- Carries and drives one wheel of a small robot car.
- Datum: middle of the shaft; z toward the wheel.
- Hobby standard: 37 mm long, 5.4 mm diameter, with 8 mm long flats 3.7 mm apart at both ends. The wheel's hub covers the last 6.9 mm.
- Drive: a 12-tooth pinion, module 0.5, on an axis 11.25 mm away, from z 4.7 to 7.5; reduction 8:3.
- A loose gear rides on the shaft from z -1.2 to 5.0.
- Plain bearings in the plastic case: thrust face at z 7.9, outer end at z 10.4; inner bearing from z -1.3 to -9.4. Their bores, and the loose gear's, taper with the shaft at 0.5 degree, with 0.2 and 0.15 mm of play on the diameter.
- Wheel load up to 3.5 N at z 27; torque 0.04 N m lasting, 0.11 at stall; 200 rpm.
- Quantity: 6,000 a year.

An 8:3 step from 12 teeth gives 32. I mould that gear and the shaft as one piece in acetal, which saves a joint that would carry the full 0.11 N m and runs well in plastic bearings.

The weakest section is at the flats. Taken as a 3.7 mm round with its core hole, it sees about 12 MPa in torsion at stall, which acetal bears. The wheel's 3.5 N, 17 mm outside the bearing, adds about 12 MPa in bending. Together they come to about 24 MPa, against a yield of some 60 for acetal.

The gear lies between z 5.1 and 7.5, and a 7.4 mm collar on its face takes the thrust, 0.1 mm from the case. From each end toward the gear the shaft thickens with 0.5 degree of draft, the flats from 3.56 to 3.7 mm, so it leaves the mould and slides into its bearings from the gear's side. A core hole from each end, 1.6 mm where they meet, keeps the thick shaft from sinking.

The model, in CadQuery:

```python
"""Output shaft."""

from math import acos, cos, pi, radians, sin, tan
import cadquery as cq

FIT_DRAFT = 0.5  # on shafts and in their bores
LEAD_IN = 0.3
MODULE = 0.5
PRESSURE = 20
BACKLASH = 0.05
ROOT_ROUND = 0.12
OUTPUT_WHEEL = (32, 0.09, 17.2, 14.9)
OUTPUT_Z = (5.1, 7.5, 7.8)  # back, face, thrust collar
WEB_DEPTH = 0.5
OUTPUT_WEB = (4, 6)
SHAFT_D, SHAFT_FLATS, SHAFT_L, FLAT_L, SHAFT_CORE_D, COLLAR_D = 5.4, 3.7, 37, 8, 1.6, 7.4  # the TT gearmotor's standard shaft
FLAT_Z = SHAFT_L / 2 - FLAT_L


def polar(radius, angle):
    return radius * cos(angle), radius * sin(angle)


def half_tooth(gear, radius):
    """Half the angle that an involute tooth takes at this radius."""
    teeth, shift, *_ = gear
    pressure = radians(PRESSURE)
    there = acos(min(MODULE * teeth / 2 * cos(pressure) / radius, 1))
    return (pi / 2 + 2 * shift * tan(pressure) - BACKLASH / MODULE / 2) / teeth + tan(pressure) - pressure - tan(there) + there


def gear_outline(gear, z):
    """Involute teeth with round roots, with a tooth on +X."""
    teeth, _, tip_d, root_d = gear
    root, tip = root_d / 2, tip_d / 2
    heel = root + ROOT_ROUND
    flank = (2 * heel + tip) / 3
    pitch = 2 * pi / teeth
    outline = cq.Workplane("XY", origin=(0, 0, z)).moveTo(*polar(heel, -half_tooth(gear, heel)))
    for k in range(teeth):
        middle = k * pitch
        outline = (
            outline
            .threePointArc(polar(flank, middle - half_tooth(gear, flank)), polar(tip, middle - half_tooth(gear, tip)))
            .lineTo(*polar(tip, middle + half_tooth(gear, tip)))
            .threePointArc(polar(flank, middle + half_tooth(gear, flank)), polar(heel, middle + half_tooth(gear, heel)))
            .threePointArc(polar(root, middle + pitch / 2), polar(heel, middle + pitch - half_tooth(gear, heel)))
        )
    return outline.close()


def sunk_web(radii, z):
    """The ring that is taken out of a wheel's face at this height."""
    inner, outer = radii
    slope = WEB_DEPTH / tan(radians(80))
    return (
        cq.Workplane("XZ")
        .polyline([(inner, z), (outer, z), (outer - slope, z - WEB_DEPTH), (inner + slope, z - WEB_DEPTH)])
        .close()
        .revolve(360, (0, 0, 0), (0, 1, 0))
    )


def journal_d(from_flats):
    """The output shaft thickens by its draft from the flats toward the gear."""
    return SHAFT_D + 2 * from_flats * tan(radians(FIT_DRAFT))


back, face, collar = OUTPUT_Z
end_r = journal_d(-FLAT_L) / 2
shaft = (
    cq.Workplane("XZ")
    .polyline([
        (0, -SHAFT_L / 2),
        (end_r, -SHAFT_L / 2),
        (journal_d(FLAT_Z + back) / 2, back),
        (COLLAR_D / 2, back),
        (COLLAR_D / 2, collar),
        (journal_d(FLAT_Z - collar) / 2, collar),
        (end_r, SHAFT_L / 2),
        (0, SHAFT_L / 2),
    ])
    .close()
    .revolve(360, (0, 0, 0), (0, 1, 0))
    .union(gear_outline(OUTPUT_WHEEL, back).extrude(face - back))
    .cut(sunk_web(OUTPUT_WEB, face))
)

tip = (SHAFT_FLATS - SHAFT_D) / 2 + end_r
flats = (
    cq.Workplane("YZ")
    .polyline([(SHAFT_FLATS / 2, FLAT_Z), (SHAFT_D, FLAT_Z), (SHAFT_D, SHAFT_L / 2), (tip, SHAFT_L / 2)])
    .close()
    .extrude(SHAFT_D, both=True)
    .mirror("XZ", union=True)
    .mirror("XY", union=True)
)
shaft = shaft.cut(flats).edges("<Z or >Z").chamfer(LEAD_IN)

core_r = SHAFT_CORE_D / 2
mouth_r = core_r + SHAFT_L / 2 * tan(radians(FIT_DRAFT))
core = (
    cq.Workplane("XZ")
    .polyline([(0, -SHAFT_L / 2), (mouth_r, -SHAFT_L / 2), (core_r, 0), (mouth_r, SHAFT_L / 2), (0, SHAFT_L / 2)])
    .close()
    .revolve(360, (0, 0, 0), (0, 1, 0))
)

result = shaft.cut(core)
```
